Please close off the top of a miniature air pump and bring out its two hoses. Origin at the centre of the joint face, z up.

The plate below is 21 x 19 mm. It holds a flap sheet flush with the joint face; 0.15 mm beads round the flaps stand proud and are to be squeezed. The 3.2 mm flaps are at (-3.8, 3) and (3.8, 3). The first is the inlet and shuts against your part; the second is the outlet and opens up into it.

Both silicone hoses, 2.5 mm bore and 4 mm outside, leave toward +y. Four 1.6 x 10 screws with 3 mm heads sit on a 16 x 13 mm grid. A 14 x 6 mm foam pad is glued on top, centred at y -2.3, and needs a flat. Flow is 0.6 L/min, pressure up to 0.3 bar, and we build 30,000 a year.

The head is one injection moulding in PBT-GF30, stiff enough to press evenly on the beads. The plate is 1.8 mm thick.

The inlet port is a 1.6 mm hole over the centre of its flap, which overlaps it by 0.8 mm. The outlet flap opens into a well of 4.8 mm diameter, 0.8 mm deep. The outlet hole is offset by 1.5 mm, so part of it stays clear of the raised flap.

Each hole meets a duct whose axis is 2.5 mm above the joint face. The ducts run in two ridges, 3.6 mm wide, that start at y 1. This leaves the foam pad's area flat and the screw heads free. At y 9.5 they become barbs 6 mm long with a 3.2 mm crest, for the 2.5 mm hose. They are 7.6 mm apart, so the hoses lie side by side.

One slide forms both duct bores, which widen toward the tip so that the pins draw out.

The part in OpenSCAD (millimetres):

```openscad
// Pump head. Drawn at its height in the pump: the joint face lies at z = HEAD_Z (14.8), not at 0.

$fn = 96;

DRAFT = 0.6;
DUCT_W = 1.6;
BARB_L = 6;
PUMP_SIZE = [21, 19];
PUMP_SCREWS = [16, 13];
HEAD_Z = 14.8;
HEAD_TOP = 16.6;
HEAD_DUCT = 17.3;
FLAP_X = 3.8;
FLAP_Y = 3;
FLAP_ROOM = 4.8;
eps = 0.01;

// Crest 3.2 for a hose of 2.5 bore.
module barb() {
    rotate_extrude()
        polygon([[0, -0.5], [1.45, -0.5], [1.45, BARB_L - 3], [1.62, BARB_L - 3],
                 [1.45, BARB_L - 0.7], [1.15, BARB_L], [0, BARB_L]]);
}

// From the tip to so far behind the root.
module barb_bore(depth) {
    rotate_extrude()
        polygon([[0, -depth], [0.52, -depth], [0.63, BARB_L],
                 [0.63, BARB_L + eps], [0, BARB_L + eps]]);
}

module pump_plate(z0, z1, hole) {
    r = 2.5;
    h = z1 - z0;
    difference() {
        hull()
            for (x = [-1, 1], y = [-1, 1])
                translate([x * (PUMP_SIZE[0] / 2 - r), y * (PUMP_SIZE[1] / 2 - r), z0])
                    cylinder(h = h, r1 = r, r2 = r - h * tan(DRAFT));
        for (x = [-1, 1], y = [-1, 1])
            translate([x * PUMP_SCREWS[0] / 2, y * PUMP_SCREWS[1] / 2, z0 - eps])
                cylinder(h = h + 2 * eps, d = hole);
    }
}

// A block on its centre, drafted on all four sides.
module drafted_block(size, h) {
    inset = 2 * h * tan(DRAFT);
    linear_extrude(height = h, scale = [1 - inset / size[0], 1 - inset / size[1]])
        square(size, center = true);
}

module head_barbs() {
    for (s = [-1, 1])  // inlet, outlet
        translate([s * FLAP_X, PUMP_SIZE[1] / 2, HEAD_DUCT])
            rotate([-90, 0, 0])
                children();
}

duct = PUMP_SIZE[1] / 2 - FLAP_Y;

difference() {
    union() {
        pump_plate(HEAD_Z, HEAD_TOP, 1.8);
        for (s = [-1, 1])
            translate([s * FLAP_X, FLAP_Y + duct / 2 - 1, HEAD_TOP - 0.9])
                drafted_block([3.6, duct + 2], HEAD_DUCT + 2.6 - HEAD_TOP);
        head_barbs() barb();
    }
    head_barbs() barb_bore(duct);
    translate([FLAP_X, FLAP_Y, HEAD_Z - eps])  // the outlet flap opens into this
        cylinder(h = 0.8 + eps, d = FLAP_ROOM);
    for (p = [[-FLAP_X, FLAP_Y], [FLAP_X, FLAP_Y + 1.5]])
        translate([p[0], p[1], HEAD_Z - eps])
            cylinder(h = HEAD_DUCT + 0.8 - HEAD_Z + eps, d = DUCT_W);
}
```
